Datum: X mid-line, Y up, Z from the wall, mm.
- Front half of a car charger's sealed electronics case; 100,000 yearly.
- Rear half: outline (±36, 37), (±72, 56), (±72, 224), corners rounded to a radius of 9. Foam cord, 3 high, on Z 30.2, centred 2.8 inside. Posts for 2.9 screws end at Z 38: (±42, 54), (±59, 64), (±60, 140), (±60, 212).
- Board fronts: Z 36.6, screws (±56, 85), (±59, 184); Z 66.6, screws (±38, 124), (±38, 196).
- Socket: mouth (0, 32, 84.5), 45° down; gasket ends 39 behind. In its plane: screws (±29, -18), (±29, 23), 4 mm dowels (±29, 2.5), contacts within 42, 3 mm lock shaft (-18, 31.5), with 3.2 mm screw heads 4.5 to either side. Pull 300 N.
- Display 12.5 × 49, right side, Y 97, Z 47. Light bar 57.5 × 2.7, Y 156.
- Leads 2.5 to 2.9 thick, held at (-20, 101, 80), (-41, 86, 72), (49, 122, 67), (57, 122, 60), (49, 198, 67).
- Cover inside: Z 70.5 at Y 256, leaning 8.5°; flanks fall 33.5° from Z 110.5.

Everything hangs on this shell, so one moulding has to place it all. I choose flame-retardant polycarbonate: tough, insulating and open to radio. Walls are 2.2 mm with 1° draft, and the outside keeps 2.5 mm of air to the cover, or 1.2 mm where that thickens behind its side window.

The rim presses the foam from 3 to 2.1 mm, or 30%. Eight screw wells meet the rear posts at Z 38 and stop the squeeze there. Bosses of 6 mm carry both boards. The long ones for the rear board are cored from both ends, to avoid sink marks.

The socket's seat is a wall at 45°. Its large openings are cored along Z. The screw and dowel holes are square, 3.2 and 4.1 mm, because the mould's halves can shut across them without a slide. Of the openings, only the display's needs one.

Five forks hold the leads; each lead snaps past nibs of 0.2 mm a side. These nibs are undercuts along the mould's pull, and the 1.4 mm prongs can't spread inside the core. So each fork needs a lifter, which draws the steel out of its seat along the lead by 2 mm. The sprue stands on the nose, far from the sealing rim. Its pad, once trimmed flush, leaves 1.8 mm of air to the cover.

The model, in FreeCAD:

```python
"""Front shell."""

import math

import FreeCAD as App
import Part
from FreeCAD import Vector

WALL = 2.5
DRAFT = 1
RIB_DRAFT = 0.6
BOSS, PILOT, SCREW_HOLE = 6, 2.4, 3.2  # for tapping screws of 2.9
HEIGHT = 256
TOP_DEPTH = 73
FACET_LEAN = 8.5
RIDGE, SWEEP = 113.5, 33.5
SLIT_Y = 156
SLIT_L = 57
SLIT_W = 2.2
X, Y, Z = Vector(1, 0, 0), Vector(0, 1, 0), Vector(0, 0, 1)
FACET = App.Placement(Vector(0, HEIGHT, TOP_DEPTH), App.Rotation(X, -FACET_LEAN))
FLANK, LEFT_FLANK = (App.Placement(Vector(0, 0, RIDGE), App.Rotation(Y, side * SWEEP)) for side in (1, -1))
PIN_Y = 184
SHELL = 2.2
MODULE_GAP = 5
MODULE, MODULE_R = [(36, 37), (72, 56), (72, 224)], 9
TONGUE_Z = 32.3
TONGUE = 1.7
WELLS, WELL_D = [(side * x, y) for x, y in ((42, 54), (59, 64), (60, 140), (60, 212)) for side in (-1, 1)], 6.6
WELL_Z = 38
BOARD_T = 1.6
POWER_Z = 35
POWER_SCREWS = [(side * x, y) for x, y in ((56, 85), (59, PIN_Y)) for side in (-1, 1)]
CONTROL_Z = 65
CONTROL_SCREWS = [(x, y) for x in (-38, 38) for y in (124, 196)]
POWER_TOP, CONTROL_TOP, PILOT_DEPTH = POWER_Z + BOARD_T, CONTROL_Z + BOARD_T, 10
DISPLAY_Y, DISPLAY_Z, DISPLAY_L, DISPLAY_W = 97, 47, 49, 12.5
DISPLAY = (App.Placement(Vector(MODULE[1][0] - TONGUE, DISPLAY_Y, TONGUE_Z), App.Rotation(Y, 90 - DRAFT))
           * App.Placement(Vector(TONGUE_Z - DISPLAY_Z, 0, -SHELL), App.Rotation()))
SPRUE_PAD, SPRUE_D = (0, 97.5, 92), 3.5
FORK_T = 1.5
PRONG = 1.4
PRONG_TIP = 1
NIB = 0.2
SHELL_FORKS = {"tag fork": (App.Placement(Vector(-20, 101, 80), App.Rotation(Z, -60)), 2.5),  # place, seat
               "loop fork": (App.Placement(Vector(-41, 86, 72), App.Rotation(Z, -45)), 2.5),
               "probe fork": (App.Placement(Vector(49, 122, 67), App.Rotation()), 2.5),
               "display fork": (App.Placement(Vector(57, 122, 60), App.Rotation()), 2.7),
               "modem fork": (App.Placement(Vector(49, 198, 67), App.Rotation()), 2.9)}
SOCKET = App.Placement(Vector(0, 32, 84.5), App.Rotation(X, 45))
WELL_DEPTH = 35.5
SOCKET_SCREWS, DOWELS, DOWEL_D = [(x, y) for x in (-29, 29) for y in (-18, 23)], [(-29, 2.5), (29, 2.5)], 4
SEAT_SQUARES = ((SOCKET_SCREWS, SCREW_HOLE), (DOWELS, DOWEL_D + 0.1))  # square holes, which the mould's halves form between them
PAD_SQUEEZED = 1
OPENING_D = 44
FLANGE_BACK = -WELL_DEPTH - WALL
SEAT = FLANGE_BACK - PAD_SQUEEZED
LEVER_L = 18
MOTOR_Y = 31.5
MOTOR = (-LEVER_L, MOTOR_Y)


def slope(angle):
    return math.tan(math.radians(angle))


def both_sides(half):
    return [*half, *((-x, *rest) for x, *rest in reversed(half))]


def post(place, d, z0, z1, draft=RIB_DRAFT):
    """A round boss or cored hole, d across at z0, that narrows toward z1."""
    h = z1 - z0
    return Part.makeCone(d / 2, d / 2 - h * slope(draft), h, Vector(*place, z0))


def rib(w, h, z0, z1, draft=RIB_DRAFT):
    """A rib or cored slot, w by h at z0, that narrows toward z1."""
    inset = (z1 - z0) * slope(draft)
    wedge = Part.makeWedge(-w / 2, z0, -h / 2, -h / 2 + inset, -w / 2 + inset,
                           w / 2, z1, h / 2, h / 2 - inset, w / 2 - inset)
    return wedge.rotated(Vector(0, 0, 0), X, 90)


def rounded(corners, z0, z1, inset=0, draft=DRAFT):
    """A block on an outline of corners (x, y, r), counterclockwise, that narrows toward z1."""
    levels = ((z0, inset), (z1, inset + (z1 - z0) * slope(draft)))
    points = [Vector(x, y, 0) for x, y, r in corners]
    normals = [(q - p).cross(Z).normalize() for p, q in zip(points, points[1:] + points[:1])]
    arcs, faces = [], []
    for k, (x, y, r) in enumerate(corners):
        before, after = normals[k - 1], normals[k]
        middle = (before + after).normalize()
        centre = points[k] - (before + after) * (r / (1 + before.dot(after)))
        low, high = [[centre + n * (r - i) + Z * z for n in (before, middle, after)] for z, i in levels]
        arcs.append((low, high))
        faces.append(Part.makeLine(low[0], high[0]).revolve(centre, Z, math.degrees(before.getAngle(after))))
    pairs = list(zip(arcs, arcs[1:] + arcs[:1]))
    for (low, high), (next_low, next_high) in pairs:
        faces.append(Part.Face(Part.makePolygon([low[2], next_low[0], next_high[0], high[2], low[2]])))
    for level in (0, 1):
        edges = []
        for arc, following in pairs:
            edges.append(Part.Arc(*arc[level]).toShape())
            edges.append(Part.makeLine(arc[level][2], following[level][0]))
        faces.append(Part.Face(Part.Wire(edges)))
    return Part.makeSolid(Part.makeShell(faces))


def rectangle(w, h, r):
    return both_sides([(w / 2, -h / 2, r), (w / 2, h / 2, r)])


def above(plane, offset):
    """All that lies over a slanted face."""
    return Part.makeBox(600, 600, 300, Vector(-300, -300, offset)).transformed(plane.toMatrix())


def slit(grow):
    r = SLIT_W / 2 + grow
    y0, y1 = SLIT_Y - SLIT_L / 2 - grow + r, SLIT_Y + SLIT_L / 2 + grow - r
    z = TOP_DEPTH
    outline = Part.Wire([
        Part.makeLine(Vector(r, y0, z), Vector(r, y1, z)),
        Part.Arc(Vector(r, y1, z), Vector(0, y1 + r, z), Vector(-r, y1, z)).toShape(),
        Part.makeLine(Vector(-r, y1, z), Vector(-r, y0, z)),
        Part.Arc(Vector(-r, y0, z), Vector(0, y0 - r, z), Vector(r, y0, z)).toShape(),
    ])
    return Part.Face(outline).extrude(Vector(0, 0, 30))


def dome(inset):
    """The front shell's body, which follows the cover and is cut square to the socket."""
    corners = [(x, y, MODULE_R) for x, y in both_sides(MODULE)]
    body = rounded(corners, TONGUE_Z, TONGUE_Z + 75, TONGUE + inset)
    for face in (FACET, FLANK, LEFT_FLANK):
        body = body.cut(above(face, -MODULE_GAP - inset))
    body = body.cut(above(SOCKET, SEAT - inset))
    # all edges of the slanted faces; the others start at the foot
    edges = [e for e in body.Edges if min(v.Z for v in e.Vertexes) > TONGUE_Z + 1]
    return body.makeFillet(SHELL + 1 - inset, edges)


def seat_holes():
    """Openings in the slanted seat for the contacts, and for the lock shaft and the screw heads beside it, cored along Z."""
    holes = []
    for place, w, h in (((0, 0), OPENING_D, 33), (MOTOR, 15, 5.5)):
        reach = h / 2 + 3
        hole = rounded(rectangle(w + 0.3, h + 0.3, min(w, h) / 2 - 0.5), -reach, reach)
        holes.append(hole.translated(SOCKET.multVec(Vector(*place, SEAT - SHELL / 2))))
    return holes


def fork(d, height):
    """A wire fork whose seat lies along Y, so far under its root; the sleeved lead is pressed in past two nibs."""
    tip = -d / 2 - PRONG_TIP
    body = rib(d + 2 * PRONG, FORK_T, tip, height, draft=-RIB_DRAFT)
    seat = Part.makeCylinder(d / 2, 2 * FORK_T, Vector(0, -FORK_T, 0), Y)
    corners = both_sides([(d / 2 + NIB, tip), (d / 2 - NIB, -d / 2), (d / 2 - NIB, 0)])
    points = [Vector(x, -FORK_T, z) for x, z in corners]
    mouth = Part.Face(Part.makePolygon(points + points[:1])).extrude(Vector(0, 2 * FORK_T, 0))
    return body.cut(seat).cut(mouth)


cores = [post(place, WELL_D + 3.4, WELL_Z, 90, draft=-RIB_DRAFT) for place in WELLS]
for places, z in ((CONTROL_SCREWS, CONTROL_TOP), (POWER_SCREWS, POWER_TOP)):
    cores += [post(place, BOSS, z, 90, draft=-RIB_DRAFT) for place in places]
cores += [fork(d, 12).transformed(place.toMatrix()) for place, d in SHELL_FORKS.values()]
shell = dome(0).cut(dome(SHELL).cut(cores))

pilot_limit = dome(SHELL - 0.7)
holes = [post(place, PILOT, CONTROL_TOP, 90).common(pilot_limit) for place in CONTROL_SCREWS]
for place in POWER_SCREWS:  # cored from both ends, with a web between
    holes.append(post(place, PILOT, POWER_TOP, POWER_TOP + PILOT_DEPTH))
    holes.append(post(place, BOSS - 2.5, POWER_TOP + PILOT_DEPTH + SHELL, 90, draft=-RIB_DRAFT))
for hole in holes:
    shell = shell.cut(hole)
for place in WELLS:
    shell = shell.cut(post(place, WELL_D, WELL_Z + SHELL, 90, draft=-RIB_DRAFT))
    shell = shell.cut(Part.makeCylinder(SCREW_HOLE / 2, 50, Vector(*place, 0)))

pad_x, pad_y, pad_z = SPRUE_PAD
shell = shell.fuse(post((pad_x, pad_y), SPRUE_D + 1, pad_z - 1.5, pad_z))

for hole in seat_holes():
    shell = shell.cut(hole)
for places, w in SEAT_SQUARES:
    for x, y in places:
        square = Part.makeBox(w, w, SHELL + 2, Vector(x - w / 2, y - w / 2, SEAT - SHELL - 1))
        shell = shell.cut(square.transformed(SOCKET.toMatrix()))
shell = shell.cut(slit(0.5))
window = rounded(rectangle(DISPLAY_W + 0.3, DISPLAY_L + 0.3, 1.5), -SHELL - 0.5, SHELL + 0.5, draft=0)
shell = shell.cut(window.transformed(DISPLAY.toMatrix()))

result = shell.removeSplitter()
Part.show(result)
```
